- Fills the upper end of a transformer coil beside its mains windings, holds their end turns and lets their leads out.
- Datum: the coil's axis. The bobbin's tube inside it is 33.4 x 45.6 mm. The mains windings reach 23.3 mm at the sides and 32.2 mm at the middle of front and rear, and a film barrier goes over them.
- The flanges are 85.5 mm apart, and the lower end gets the same width of margin. The fullest mains layer has 86 turns of 0.81 mm wire, about 74 mm with enamel.
- The path from mains to output winding, round the barrier's edge, must be at least 12 mm. Barrier and outer side already give 8.4.
- The flange has six slots at front and six at rear: 3.6 mm wide, 7 mm pitch, roots 23.5 mm from the axis. Leads use the front ones. One tail leaves by an outermost rear slot, on the left or the right depending on the coil.
- 6,000 a year.

The width is caught between two demands. The creepage path needs at least 3.6 mm here, and the fullest layer leaves no more than about 5.7 at each end. Tape 5 mm wide gives 13.4 mm of path and leaves 75.5 for the wire.

Insulating tape is built up on the winder together with the windings, from the tube out to their own outline. Between the notches, tape and wire then carry the barrier at one level.

Notches line up with the flange's slots and run through the full 5 mm, so a lead goes straight up from its winding. They stop 23.5 from the axis, which leaves 0.7 mm of tape unbroken against the tube at front and rear. All twelve places are notched: the tail changes sides from coil to coil, and one pattern then serves all three.

The part in FreeCAD (millimetres):

```python
"""Inner lead margin. At the upper flange the tape is notched for the leads, and at the rear for the star point's tail."""

import FreeCAD as App
import Part
from FreeCAD import Vector
from math import radians, tan

DRAFT = 0.6
SLOPE = tan(radians(DRAFT))
TUBE_W, TUBE_D, TUBE_R = 33.4, 45.6, 1.5
FLANGE_D = 80
LEAD_SLOT_W, LEAD_SLOT_PITCH, LEAD_SLOTS, LEAD_SLOT_ROOT = 3.6, 7, 6, 23.5
TAP_WINDING = (23.3, 32.2)  # half width and half depth of the mains windings' outline
INNER_MARGIN = 5


def mirrored(half):
    """A closed outline from its right half."""
    return half + [(-u, v) for u, v in reversed(half)]


def prism(outline, height):
    """An outline extruded to both sides of the XY plane."""
    points = [Vector(u, v, -height / 2) for u, v in outline]
    return Part.Face(Part.makePolygon(points + points[:1])).extrude(Vector(0, 0, height))


def tube(height):
    """The outside of the bobbin's tube, drafted to front and rear."""
    body = prism(mirrored([(TUBE_W / 2, -TUBE_D / 2), ((TUBE_W + SLOPE * TUBE_D) / 2, 0), (TUBE_W / 2, TUBE_D / 2)]), height)
    corners = [e for e in body.Edges if abs(e.CenterOfMass.z) < 0.01 and abs(e.CenterOfMass.y) > 1]
    return body.makeFillet(TUBE_R, corners)


def lead_ways(height):
    """The slots between a flange's rear fingers."""
    edge = FLANGE_D / 2
    slot = prism(mirrored([(LEAD_SLOT_W / 2, 0), (LEAD_SLOT_W / 2 + SLOPE * edge, edge)]), height)
    return [
        slot.translated(Vector((i - (LEAD_SLOTS - 1) / 2) * LEAD_SLOT_PITCH, LEAD_SLOT_ROOT, 0))
        for i in range(LEAD_SLOTS)
    ]


def coil_section(layer):
    """Concentric with the tube's corners, so that a layer is nowhere thinner than in the core's window."""
    half_w, half_d = layer
    x, y = TUBE_W / 2 - TUBE_R, TUBE_D / 2 - TUBE_R
    corner_r = half_w - x
    core = Part.Wire([
        Part.makeLine(Vector(x, -y, 0), Vector(x, y, 0)),
        Part.Arc(Vector(x, y, 0), Vector(0, half_d - corner_r, 0), Vector(-x, y, 0)).toShape(),
        Part.makeLine(Vector(-x, y, 0), Vector(-x, -y, 0)),
        Part.Arc(Vector(-x, -y, 0), Vector(0, corner_r - half_d, 0), Vector(x, -y, 0)).toShape(),
    ])
    return Part.Face(core).makeOffset2D(corner_r)


def make_inner_margin():
    outside = coil_section(TAP_WINDING).translated(Vector(0, 0, -INNER_MARGIN / 2))
    return outside.extrude(Vector(0, 0, INNER_MARGIN)).cut(tube(INNER_MARGIN))


margin = make_inner_margin()
for turn in (0, 180):
    for way in lead_ways(2 * INNER_MARGIN):
        margin = margin.cut(way.rotated(Vector(0, 0, 0), Vector(0, 0, 1), turn))

result = margin.removeSplitter()
Part.show(result)
```
